A robot's wrist bends in a fork split into two halves. This is the half without the bend drive; 400 a year.

Datum: bend axis z, joint between the halves at z 0, x towards the hand. This half lies below.

- Inner link: a barrel of 43 mm radius that ends at z −42, with a stem reaching 41.5 mm to each side of its axis. It swings ±60°.
- A 65 x 80 x 7 mm ball bearing sits in the barrel's end, from z −42 to −35; its inner ring belongs to this half.
- The bend drive sits in the barrel, and its rear end comes through the bearing: a 54 mm circuit board down to z −40, and on it cables and their guide down to z −52.
- Hand drive, along x: a 72 mm flange that seats at x 113.5, a 56 mm body behind it, and M3 screws on a 64 mm circle, three of them in this half.
- The next link, 78 mm across, turns from x 150 onward.
- A round cap closes the outer side, at z −59.
- Loads: 350 N across the bearing; half of the 36 N m peak bending torque crosses the joint.
- Low weight; visible, painted.

A curved, hollow half shell would turn most of a milled block into chips. Investment casting in A356 gives the 3 mm walls directly, and 400 a year carry the wax tool. Only seats, holes and joint faces are milled.

The cheek starts at z −43, 1 mm from the barrel. A ring on it takes the bearing's inner race with a light press fit, and a 59 mm hole through the middle lets the bend drive's rear end through, with 2.5 mm to spare round its board. The well outside it has three M3 threads for the cap's spacers.

The flanks of the throat stand 42.5 mm from the bend axis, so the stem passes with 1 mm to spare at ±60°.

At x 113.5 a 9 mm ring seats the hand drive. Four M3 screws join the halves, with heads sunk to 6 mm from the joint. Two 3 mm dowels, 76 mm apart, line them up; 18 N m puts 18/0.076 = 237 N on each, or 34 MPa.

The model, in build123d:

```python
"""Wrist fork lower."""

import functools
import math
from typing import NamedTuple
from build123d import *

PITCH = {2.5: 0.45, 3: 0.5, 4: 0.7, 5: 0.8, 6: 1, 8: 1.25, 10: 1.5, 12: 1.75}
TAP_DRILL = {2.5: 2.05, 3: 2.5, 4: 3.3, 5: 4.2, 6: 5, 8: 6.8, 10: 8.5, 12: 10.2}
CLEARANCE = {2.5: 2.9, 3: 3.4, 4: 4.5, 5: 5.5, 6: 6.6, 8: 9, 10: 11}
RING_GRIP = 0.01
LEAD_IN = 0.5
PILOT = 1.5  # how deep an output hub enters the link that it drives
SEAM = 1  # between two links of an arm


class Spindle(NamedTuple):
    """What lies along a module's motor shaft; several sizes of module share it."""
    name: str
    tube: tuple  # outside, bore
    shaft_bore: float
    bearing: tuple  # bore, outside, width
    tube_bearing: tuple  # between the shaft's rear end and the centre tube; the seal in its front end has the same sizes
    cam_seat: float
    rotor_seat: float
    brake_seat: float
    post_circle: float
    post_angles: tuple
    post_screw: float
    board_d: float
    ring_d: tuple  # output and motor encoder rings
    motor_lead: tuple  # its diameter, and that of its hole


SMALL = Spindle("small", (15, 13), 19, (25, 32, 4), (15, 21, 4), 24, 28, 24, 43, (0, 120, 240), 2.5, 54, (25, 36), (3.2, 3.4))
CAM_HUB = (3, 8)
REGISTER = (1, 5)  # wall and height of the housing's lip, which centres the reducer
DIAPHRAGM_ROOM = 1
SHIELD_LIP = 1.5
POST_LENGTH = 6
RING_T = 2.5
ENCODER_GAP = 0.5
ENCODER_PLATE = (1.5, 4, 2.5)
LEAD_CLIP = (6, 0.8, 7)
LEAD_CLIP_INSET = 22


class Module(NamedTuple):
    """A hollow joint module with a strain wave reducer. Its output face lies at z = 0, its body below."""
    size: int
    ratio: int
    rated: float  # N m, the lesser of what the motor gives for hours and the reducer's permitted mean torque
    peak: float  # N m, the reducer's repeated peak
    outside: float
    mount: tuple  # bolt circle, screw, holes; the two holes on the X axis take the screws that close the module
    rim_d: float  # of a hat type's circular spline, or of a cup type's nose
    rim: tuple  # bolt circle, screw, holes of a hat type's circular spline
    hub_d: float
    hub: tuple  # bolt circle, screw, holes of the output
    dowel: tuple
    pitch_d: float
    stack: tuple  # hat: output flange, circular spline, bearing, flexspline's brim; cup: inner ring, nose, outer ring, circular spline; then the housing's flange
    motor: tuple  # stator outside, bore, length
    brake: tuple  # outside, length
    spindle: Spindle

    def level(self, layers):
        """The z under so many layers of the stack."""
        return -sum(self.stack[:layers])

    @property
    def cup(self):
        """In a cup type the flexspline is the output; in a hat type, the circular spline."""
        return not self.rim

    @property
    def cam(self):
        """The z of the wave generator's back and front."""
        return (self.level(4) + 1, self.level(3) - 1) if self.cup else (self.level(2) - 1, self.level(1) - 0.5)

    @property
    def ring_face(self):
        return self.level(2) - 0.5

    @property
    def seat(self):
        return self.level(5)

    @property
    def pilot_d(self):
        return self.motor[0] + 6

    @property
    def flange_d(self):
        return self.outside + 2 * REGISTER[0]

    @property
    def room_d(self):
        """The opening in a link that the module slides into."""
        return self.flange_d + 0.5

    @property
    def shield(self):
        """The z of the shoulders under end shield and front bearing."""
        return self.level(4) - DIAPHRAGM_ROOM - SHIELD_LIP - self.spindle.bearing[2]

    @property
    def cam_hub(self):
        """The z from which to which the wave generator sits on the shaft. A hat type's cam is too small for that, and has a hub behind it."""
        return self.cam if self.cup else (self.cam[0] - CAM_HUB[1], self.cam[0])

    @property
    def floor(self):
        return self.seat - self.motor[2] - 2

    @property
    def back(self):
        return self.floor - self.spindle.bearing[2] - 2

    @property
    def brake_back(self):
        return self.back - self.brake[1]

    @property
    def track(self):
        """The z of the encoder rings' faces."""
        return self.brake_back - POST_LENGTH + ENCODER_GAP

    @property
    def shaft_end(self):
        return self.track + RING_T + 1

    @property
    def board(self):
        return self.brake_back - POST_LENGTH - ENCODER_PLATE[1]


M14 = Module(14, 100, 14, 36, 70, (64, 3, 8), 50, (44, 3, 8), 32, (25, 3, 6), (2, 8), 35.5, (9, 6, 14.5, 2.5, 6), (50, 34, 16), (48, 11), SMALL)


class Fork(NamedTuple):
    """The outer link of a bend axis: two cheeks that flow into a tube. Z is the bend axis, X runs out along the tube."""
    radius: float  # of the cheeks
    height: float  # from the middle to a cap
    gap: float  # from the middle to a cheek's inner face
    rows: tuple  # x, half width, half height, fullness, how far the section wraps round the cheeks
    throat: tuple  # outline of the opening: far end of the +Y flank, apex, far end of the -Y flank
    throat_fillet: float
    screws: tuple  # where the two halves are screwed together
    dowel_y: float  # of the two dowels between the halves
    bend: Module  # drives it
    roll: Module  # sits in its tube
    idler: tuple  # bearing: bore, outside, width

    @property
    def length(self):
        return self.rows[-1][0]

    @property
    def face(self):
        """The x of the roll module's output face."""
        return self.length + SEAM + PILOT

    @property
    def dowels(self):
        """They stand in the ring that the roll module sits on."""
        return [(self.face + self.roll.seat - SEAT_RING / 2, way * self.dowel_y) for way in (1, -1)]


WRIST_FORK = Fork(
    44, 59, 43,
    ((0, 43, 57, 5, 0), (41, 43, 57, 5, 1), (49, 42.5, 51, 3.3, 0.9), (64, 42, 45, 2.4, 0.55), (88, 42, 42, 2.05, 0.15), (118, 41.5, 41.5, 2, 0), (149, 39.5, 39.5, 2, 0)),
    ((-20, 120), (49, 0), (-20, -120)), 10, ((76, 34), (76, -34), (109, 32.5), (109, -32.5)), 38, M14, M14, (65, 80, 7))
FORK_WALL = 3
CHEEK_WEB = 5
SEAT_RING = 9
FORK_BOSS_D = 10
FORK_LUG = 6
FORK_SINK_D = 6
CAP_T = 2.5
CAP_RIM = 2.5
CAP_SCREW_INSET, CAP_SCREW_ANGLES, SPOT_FACE_D = 9.5, (60, 180, 300), 8.5
FORK_DOWEL = (3, 8)
CABLE_SLOT = (12, 6.2)
CABLE_HOLE_LENGTH = 32
CABLE_HOLE_SLOPE = 30
HANGING = (Align.CENTER, Align.CENTER, Align.MAX)


def slope(angle):
    return math.tan(math.radians(angle))


def outline(corners, plane=Plane.XY):
    """A sketch through corners (x, y). A third value rounds the corner by that radius or, if negative, chamfers it."""
    ends = []
    for before, corner, after in zip([corners[-1], *corners[:-1]], corners, [*corners[1:], corners[0]]):
        at, size = Vector(corner[:2]), corner[2] if len(corner) > 2 else 0
        back, on = (Vector(before[:2]) - at).normalized(), (Vector(after[:2]) - at).normalized()
        half = math.radians(back.get_angle(on)) / 2
        if size > 0:
            reach = size / math.tan(half)
            ends.append((at + back * reach, at + (back + on).normalized() * (size / math.sin(half) - size), at + on * reach))
        else:
            ends.append((at - back * size, at - on * size) if size else (at,))
    if sum(a[0] * b[1] - a[1] * b[0] for a, b in zip(corners, [*corners[1:], corners[0]])) < 0:
        ends = [end[::-1] for end in ends[::-1]]
    with BuildSketch(plane) as sketch:
        with BuildLine():
            for here, following in zip(ends, [*ends[1:], ends[0]]):
                if len(here) > 1:
                    (Line, ThreePointArc)[len(here) - 2](*here)
                Line(here[-1], following[0])
        make_face()
    return sketch.sketch


def inset(corners, by):
    """The corners (x, y, radius) of an anticlockwise convex outline, moved inward."""
    moved = []
    for before, corner, after in zip([corners[-1], *corners[:-1]], corners, [*corners[1:], corners[0]]):
        at = Vector(corner[:2])
        back, on = (Vector(before[:2]) - at).normalized(), (Vector(after[:2]) - at).normalized()
        at += (back + on).normalized() * (by / math.sin(math.radians(back.get_angle(on)) / 2))
        moved.append((at.X, at.Y, corner[2] - by))
    return moved


def even(rows, count):
    """Rows at even steps, on curves that pass through the given ones and never overshoot them."""
    steps = [math.hypot(b[0] - a[0], max(abs(v - u) for u, v in zip(a[1:], b[1:]))) for a, b in zip(rows, rows[1:])]
    rates = [[(v - u) / h for u, v in zip(a, b)] for a, b, h in zip(rows, rows[1:], steps)]
    slopes = [rates[0], *([2 * p * q / (p + q) if p * q > 0 else 0 for p, q in zip(a, b)] for a, b in zip(rates, rates[1:])), rates[-1]]
    out = []
    for i in range(count):
        s, k = i * sum(steps) / (count - 1), 0
        while k < len(steps) - 1 and s > steps[k]:
            s, k = s - steps[k], k + 1
        t, h = s / steps[k], steps[k]
        weights = ((1 + 2 * t) * (1 - t) ** 2, t * (1 - t) ** 2 * h, t * t * (3 - 2 * t), t * t * (t - 1) * h)
        out.append([sum(w * v for w, v in zip(weights, values)) for values in zip(rows[k], slopes[k], rows[k + 1], slopes[k + 1])])
    return out


def oval(u0, u1, v0, v1, fullness):
    """Points round a section: fullness 2 is an ellipse, 6 nearly square."""
    rim = [polar(1, angle) for angle in range(-90, 270, 15)]
    reach = [(abs(c) ** fullness + abs(s) ** fullness) ** (1 / fullness) for c, s in rim]
    return [((u0 + u1 + (u1 - u0) * c / r) / 2, (v0 + v1 + (v1 - v0) * s / r) / 2) for (c, s), r in zip(rim, reach)]


def closed_curve(points):
    return Wire([Edge.make_spline([Vector(p) for p in points], periodic=True, parameters=list(range(len(points) + 1)))])


def circle_of(bolts, start=0.0):
    """The points of a bolt circle (diameter, screw, holes)."""
    return [polar(bolts[0] / 2, start + 360 * k / bolts[2]) for k in range(bolts[2])]


def between_axes(bolts):
    return circle_of(bolts, 180 / bolts[2])


def facing(axis, at, across=None):
    """A plane square to "+X", "-Y" and so on, at that coordinate, whose normal points that way."""
    normal = Vector(*(float(axis[0] + "1") * (axis[1] == name) for name in "XYZ"))
    return Plane(origin=normal * at * float(axis[0] + "1"), x_dir=across or ((0, 1, 0) if axis[1] == "X" else (1, 0, 0)), z_dir=normal)


def seen_on(plane, points):
    """Where points in space lie on the plane."""
    return [tuple(plane.to_local_coords(Vector(p)))[:2] for p in points]


def turn(profile, mode=Mode.ADD):
    """Revolves corners (radius, z) about Z."""
    revolve(outline(profile, Plane.XZ), Axis.Z, mode=mode)


def holes(plane, points, d, depth):
    with Locations(plane), Locations(*points):
        Cylinder(d / 2, depth, align=HANGING, mode=Mode.SUBTRACT)


def lead_in(plane, d):
    """Chamfers the mouth of a bore at the plane's origin."""
    with Locations(plane):
        Cone(d / 2 - LEAD_IN, d / 2 + LEAD_IN, 2 * LEAD_IN, align=HANGING, mode=Mode.SUBTRACT)


def dowel_holes(plane, points, size):
    """Blind and reamed, for half of a dowel's length."""
    holes(plane, points, size[0], size[1] / 2 + 1)


def tapped(plane, points, screw, depth):
    """Blind threads, drilled three pitches deeper."""
    holes(plane, points, screw, depth)
    holes(plane, points, TAP_DRILL[screw], depth + 3 * PITCH[screw])


def pocket(plane, at, length, width, radius, depth, mode=Mode.SUBTRACT, draft=0.0):
    """A rounded rectangle, or with a radius of half its width a slot, sunk into the plane."""
    with BuildSketch(plane) as sketch, Locations(at):
        if 2 * radius < min(length, width):
            RectangleRounded(length, width, radius)
        else:
            SlotOverall(max(length, width), min(length, width), rotation=90 * (width > length))
    extrude(sketch.sketch, -depth, taper=draft, mode=mode)


@functools.cache
def fork_tube(fork, wall=0.0):
    """The tube of a fork, whose first sections wrap round the cheeks; with wall, the room in it."""
    rows, sections = even(fork.rows, 18), []
    for before, (x, width, height, fullness, wrap), after in zip([rows[0], *rows], rows, [*rows[1:], rows[-1]]):
        width, height = width - wall, height - wall * math.hypot(1, (after[2] - before[2]) / (after[0] - before[0]))
        x += 1 if wall and x > fork.length - 1 else 0
        rim = oval(-width, width, -height, height, fullness)
        sections.append(closed_curve([(x - wrap * (fork.radius - math.sqrt(max(fork.radius**2 - y * y, 100))), y, z) for y, z in rim]))
    return Solid.make_loft(sections)


@functools.cache
def fork_throat(fork):
    """The room in which the inner link's barrel and stem swing."""
    left, apex, right = fork.throat
    with BuildPart() as throat:
        extrude(outline([left, apex, right, (-200, right[1]), (-200, left[1])]), fork.gap, both=True)
        flanks = [e for e in throat.edges() if e.bounding_box().size.Z < 1 and e.bounding_box().min.X > -199]
        fillet(flanks, fork.throat_fillet)
        Cylinder(fork.radius + 0.5, 2 * fork.gap, rotation=(0, 0, 180))
    return throat.part


def mount_points(m):
    return [p for p in circle_of(m.mount) if abs(p[1]) > 1]


def dowel_point(m):
    return m.hub[0] / 2, 0


def output_seat(m, plane, depth, bore=None):
    """In the link that a module drives: pilot, screw holes, dowel hole and cable bore. The plane is the module's output face."""
    inward = Plane(plane.origin, plane.x_dir, -plane.z_dir)
    holes(plane, [(0, 0)], m.hub_d, PILOT + 1)
    holes(inward, between_axes(m.hub), CLEARANCE[m.hub[1]], depth)
    holes(inward, [dowel_point(m)], m.dowel[0], depth)
    holes(inward, [(0, 0)], bore or m.spindle.tube[0], depth)


def module_seat(m, plane, depth, points):
    """In the link that holds a module: room for the reducer, shoulder, pilot bore and threads. The plane is the module's output face."""
    holes(plane, [(0, 0)], m.room_d, -m.seat)
    holes(plane, [(0, 0)], m.pilot_d, depth - m.seat)
    if depth > 2 * SEAT_RING:
        tapped(plane.offset(m.seat), points, m.mount[1], 2.5 * m.mount[1] + 4)
    else:
        holes(plane.offset(m.seat), points, m.mount[1], depth)


def roll_plane(x, y=0.0):
    return Plane(origin=(x, y, 0), x_dir=(0, 1, 0), z_dir=(1, 0, 0))


def cap_d(fork):
    return 2 * (fork.radius - CAP_RIM)


def cheek_floor(fork):
    return fork.gap + PILOT + CHEEK_WEB


def cap_screws(fork):
    return [polar(fork.radius - CAP_SCREW_INSET, angle) for angle in CAP_SCREW_ANGLES]


def cap_post(fork):
    """The stock length of the spacers that stand on spot faces in the well and carry the cap."""
    return 2 * math.ceil((fork.height - CAP_T - cheek_floor(fork) + 0.5) / 2)


@functools.cache
def fork_outside(fork):
    """A whole fork as a solid, with the wells under its caps."""
    with BuildPart() as body:
        add(fork_tube(fork))
        Cylinder(fork.radius, 2 * fork.height, rotation=(0, 0, 180))
        for way in ("+Z", "-Z"):
            holes(facing(way, 0).offset(fork.height), [(0, 0)], cap_d(fork) - 3, fork.height - cheek_floor(fork))
    return body.part


@functools.cache
def fork_room(fork):
    """The hollow of a fork's tube as cast, between throat wall, seat ring and screw bosses."""
    left, apex, right = fork.throat
    with BuildPart() as room:
        add(fork_tube(fork, FORK_WALL))
        wall = inset([(x, y, 1) for x, y in (right, apex, left, (-200, left[1]), (-200, right[1]))], -FORK_WALL)
        wall[1] = wall[1] if wall[1][0] > apex[0] else (2 * apex[0] - wall[1][0], 2 * apex[1] - wall[1][1], 3)
        extrude(outline(wall), fork.height, both=True, mode=Mode.SUBTRACT)
        Cylinder(fork.radius + 0.5 + FORK_WALL, 2 * fork.height, rotation=(0, 0, 180), mode=Mode.SUBTRACT)
        holes(roll_plane(fork.face + fork.roll.seat + 1), [(0, 0)], 3 * fork.radius, SEAT_RING + 1)
        holes(Plane.XY.offset(fork.height), fork.screws, FORK_BOSS_D, 2 * fork.height)
        with Locations(*[(x, y + math.copysign(10, y)) for x, y in fork.screws]):
            Box(FORK_BOSS_D - 1, 20, 2 * fork.height, mode=Mode.SUBTRACT)
    return room.part


def idler_spigot(fork, stock=0.0):
    """On the lower cheek: the ring that stands in the idler bearing."""
    bore, outside, width = fork.idler
    seat = bore / 2 + (stock or RING_GRIP / 2)
    with BuildPart() as spigot:
        turn([(bore / 2 - 3, -fork.gap - 1), (bore / 2 + 2, -fork.gap - 1), (bore / 2 + 2, SEAM - fork.gap + stock), (seat, SEAM - fork.gap + stock),
              (seat, SEAM + width - fork.gap, 0 if stock else -LEAD_IN), (bore / 2 - 3, SEAM + width - fork.gap)])
    return spigot.part


def fork_mounts(fork, side):
    """The roll module's mounting holes that lie in one half of the fork."""
    return [p for p in mount_points(fork.roll) if p[1] * side > 0]


def clip_screw(fork):
    """In the upper well, a clip holds the lead that comes out of the bend module."""
    return fork.radius - LEAD_CLIP_INSET, LEAD_CLIP[2]


def cable_hole(fork):
    """The mouth of the slanted slot from the upper well into the tube."""
    return Plane(origin=(fork.radius - 10.5, 0, cheek_floor(fork) + 4.5), x_dir=(0, 1, 0), z_dir=(-1, 0, slope(CABLE_HOLE_SLOPE)))


fork = WRIST_FORK
side = -1

way, inward = ("+Z", "-Z")[::side]
cap = facing(way, side * fork.height)
with BuildPart() as half:
    add(fork_outside(fork))
    split(bisect_by=facing(way, 0))
    add(fork_throat(fork), mode=Mode.SUBTRACT)
    add(fork_room(fork), mode=Mode.SUBTRACT)
    holes(cap, [(0, 0)], cap_d(fork), CAP_T)
    holes(cap, cap_screws(fork), SPOT_FACE_D, CAP_T + cap_post(fork))
    module_seat(fork.roll, roll_plane(fork.face), SEAT_RING, fork_mounts(fork, side))
    lead_in(roll_plane(fork.face + fork.roll.seat), fork.roll.pilot_d)
    dowel_holes(facing(inward, 0), fork.dowels, FORK_DOWEL)
    if side > 0:
        output_seat(fork.bend, Plane.XY.offset(fork.gap + PILOT), CHEEK_WEB)
        lead_in(facing("-Z", fork.gap), fork.bend.hub_d)
        tapped(facing(inward, 0), seen_on(facing(inward, 0), fork.screws), 3, 9)
        lead_in(Plane.XY.offset(cheek_floor(fork)), fork.bend.spindle.tube[0])
        holes(Plane.XY.offset(cheek_floor(fork)), [clip_screw(fork)], 3, PILOT + CHEEK_WEB)
        pocket(cable_hole(fork), (0, 0), *CABLE_SLOT, CABLE_SLOT[1] / 2, CABLE_HOLE_LENGTH)
    else:
        add(idler_spigot(fork))
        holes(Plane.XY, [(0, 0)], fork.idler[0] - 6, fork.height)
        holes(Plane.XY, fork.screws, CLEARANCE[3], fork.height)
        holes(Plane.XY.offset(-FORK_LUG), fork.screws, FORK_SINK_D, fork.height)
    holes(cap, cap_screws(fork), 3, fork.height - fork.gap + SEAM)

result = half.part
```
